Between a clamping nut and a stack of 50 mm rings, this piece must stop a slipping ring from turning the nut, in either direction, with up to 18 N m. The shaft through it is 32 mm across, with two opposite lengthwise slots 5 mm wide, whose flat floors lie 12 mm from the axis and have 1 mm corner radii; the nut bears from 33.5 to 40 mm diameter with up to 21 kN. There is 3 mm of axial room, users fit it by hand amid resin and dust, and 1,000 a year are needed.

Two inward tabs, one in each slot, take the torque straight into the shaft. Spring steel strip comes already tempered, so a laser can cut the outline from 3 mm sheet without a die or later hardening. Grinding brings it flat at 2.8 mm, inside the 3 mm of room.

The tabs are 4.75 mm wide, and the bore is 32.25 mm. The 0.25 mm of play lets the washer drop on by hand, yet it turns only about half a degree either way before the tabs bear. The tips have 1 mm radii to clear the slots' corners, and a round notch on each side of a tab clears the slot's edges.

Each tab carries 18,000 / (2 x 14.4) = 625 N on about 7 mm², or 90 MPa. The outside is 45 mm, wider than the nut's face and narrower than the rings.

The part in build123d (millimetres):

```python
"""Keyed washer."""

from math import sqrt
from build123d import *

SEAT_D = 32  # h6, for cutters with the standard 32 mm bore
THREAD_D = 30
SLOT_W, SLOT_DEPTH = 5, 3  # two, opposite; the depth counts from the thread's diameter
ROOT_R = 1  # in the corners of the slots' floors
SLOT_FLOOR = THREAD_D / 2 - SLOT_DEPTH
WASHER_D, WASHER_T = 45, 2.8  # ground flat from 3 mm tempered strip
WASHER_PLAY = 0.25  # on the seat and in the slots
WASHER_BORE = SEAT_D + WASHER_PLAY
TAB_W, TAB_L = SLOT_W - WASHER_PLAY, SEAT_D / 2 - SLOT_FLOOR  # one tab in each slot
TAB_R = ROOT_R  # of its tip, and of the notches beside it that clear the slot's edges
NOTCH_X = TAB_W / 2 + TAB_R
NOTCH_Y = sqrt((WASHER_BORE / 2) ** 2 - NOTCH_X ** 2)

with BuildPart() as washer:
    with BuildSketch():
        Circle(WASHER_D / 2)
        Circle(WASHER_BORE / 2, mode=Mode.SUBTRACT)
        with PolarLocations(WASHER_BORE / 2, 2, start_angle=90):
            RectangleRounded(2 * TAB_L, TAB_W, TAB_R)
        with GridLocations(2 * NOTCH_X, 2 * NOTCH_Y, 2, 2):
            Circle(TAB_R, mode=Mode.SUBTRACT)
    extrude(amount=WASHER_T)

result = washer.part
```
